The flat lid of a disinfection robot must keep fog and wiping water out of the electrics below. This part seals it to the cabinet's walls. Sizes in mm, from the cabinet's middle, x rearward.

1. The walls' top flanges form a flat surface along the front and both sides. It ends 32 inside a 430 × 350 outline and begins, after the bend, 4.5 inside it in front and 6 at the sides. Round the larger heads of item 5 the flanges are cut away, and the surface is a plate 1.5 lower, which ends at x = ±203, y = ±163. Corner trims stand round it, higher than the lid, with their inner faces at x = ±212, y = ±172. Along the front the trims end at y = ±145, and the flange begins only at y = ±130. The slot between them is backed by an upright strip, whose front is at x = -212 and whose top lies 5 below the flanges; a lamp's mount stands 3 in front of the strip. At the rear is a door and no flange; what gets in there stays in the wet rear, which a partition at x = -165 parts from the electrics in front.
2. The lid spans x = -211 to 208, y = ±171, and stops 4 above the flanges.
3. Spacers of 8 diameter stand on the flanges round the lid's screws: (-193, 0), (0, ±153), (±155, ±153).
4. Screw heads of 7.6 diameter stand up at (-193, ±70) and (±70, ±153).
5. Larger heads, 14 in diameter, stand up at (±180, ±145).

The lid is 3 thick and mustn't be bowed up. 100 a year.

The lid's height is already set at 4 mm, so the gasket only has to fill that gap softly. I use closed-cell EPDM foam, 6 mm thick, which gives up a third. A harder rubber would lift the thin lid between its screws.

It is a U in one piece, open at the rear where there is no flange, so there are no joints at the front corners for water to find. The strips are 27.5 mm wide. They end 0.5 mm inside the lid's edge and, on the inner side, level with the flanges.

Thirteen holes of 9 mm let spacers and small screw heads through, so the foam is never trapped under them. At the four large heads a bite of 11 mm radius is taken from the strip. On the sides about 14 mm of foam remains outside it. At the rear corners, where the surface lies 1.5 mm lower, the foam is squeezed by only 0.5 mm, so they are the seal's weak spot; what gets in there stays in the wet rear.

At the two front corners the lower plate ends 9 mm short of the trims. On the plate alone the foam would hang over that gap and leave 1.5 mm open beside them, where water runs down to the electrics. So I ask the plate's designer for a piece of 1.5 mm aluminium on each front corner, about 45 × 42 mm, which fills the cut-away between the flanges and reaches out to the trims, with a 16 mm hole for the screw head. The bite in the foam clears that hole by 3 mm all round. In the 15 mm slot between trim and front flange the piece has a tongue, 14 mm wide, which is bent down 12 mm in front of the upright strip, so that water runs off outside. That leaves 1.5 mm between the tongue and the lamp's mount. The piece is bedded in silicone sealant, which also closes its edges, and goes in before the gasket. The foam then has a level surface there and is squeezed by the full 2 mm. Without these two pieces the front corners leak, so the lid mustn't be closed over the gasket until they are in. The model below is the foam alone.

The laser cuts outline and holes together.

The model, in build123d:

```python
"""Lid gasket. A foam strip along three sides of the lid; spacers in its holes set the squeeze."""

from build123d import *

FOAM = 6
CAB_L, CAB_W, CAB_X = 490, 410, 20  # at its foot
TAPER = 30
TOP_L = CAB_L - 2 * TAPER
TOP_W = CAB_W - 2 * TAPER
TOP_FLANGE = 32
FLANGE_SCREW_IN = 22
FLANGE_SCREW_X, LID_SCREW_X = 70, 155  # flush screws hold the lid down on its foam: three along each side and one in front
LID_IN = 4
LID_REAR_IN = 7  # leaves the door room to be pushed in, which frees its catch
POST_X, POST_Y = 180, 145
POSTS = [(CAB_X + i * POST_X, s * POST_Y) for i in (-1, 1) for s in (-1, 1)]
SIDES = (-1, 1)
FLANGE_SCREWS = [(CAB_X - TOP_L / 2 + FLANGE_SCREW_IN, s * FLANGE_SCREW_X) for s in SIDES]
FLANGE_SCREWS += [(CAB_X + i * FLANGE_SCREW_X, s * (TOP_W / 2 - FLANGE_SCREW_IN)) for s in SIDES for i in SIDES]
LID_SCREWS = [(CAB_X + i * LID_SCREW_X, s * (TOP_W / 2 - FLANGE_SCREW_IN)) for s in SIDES for i in (-1, 0, 1)]
LID_SCREWS += [(CAB_X - TOP_L / 2 + FLANGE_SCREW_IN, 0)]


def holes(d, places, depth=None):
    """Holes in the piece being built: through it all, or so deep to either side of each place."""
    with Locations(*places):
        Hole(d / 2, depth)


with BuildPart() as gasket:
    with BuildSketch():
        with Locations(((LID_IN - LID_REAR_IN) / 2, 0)):
            Rectangle(TOP_L - LID_IN - LID_REAR_IN - 1, TOP_W - 2 * LID_IN - 1)
        with Locations((20, 0)):
            RectangleRounded(TOP_L - 2 * TOP_FLANGE + 40, TOP_W - 2 * TOP_FLANGE, 4, mode=Mode.SUBTRACT)
        with Locations(*[(x - CAB_X, y) for x, y in POSTS]):
            Circle(11, mode=Mode.SUBTRACT)
    extrude(amount=FOAM)
    holes(9, [(x - CAB_X, y) for x, y in FLANGE_SCREWS + LID_SCREWS])

result = gasket.part
```
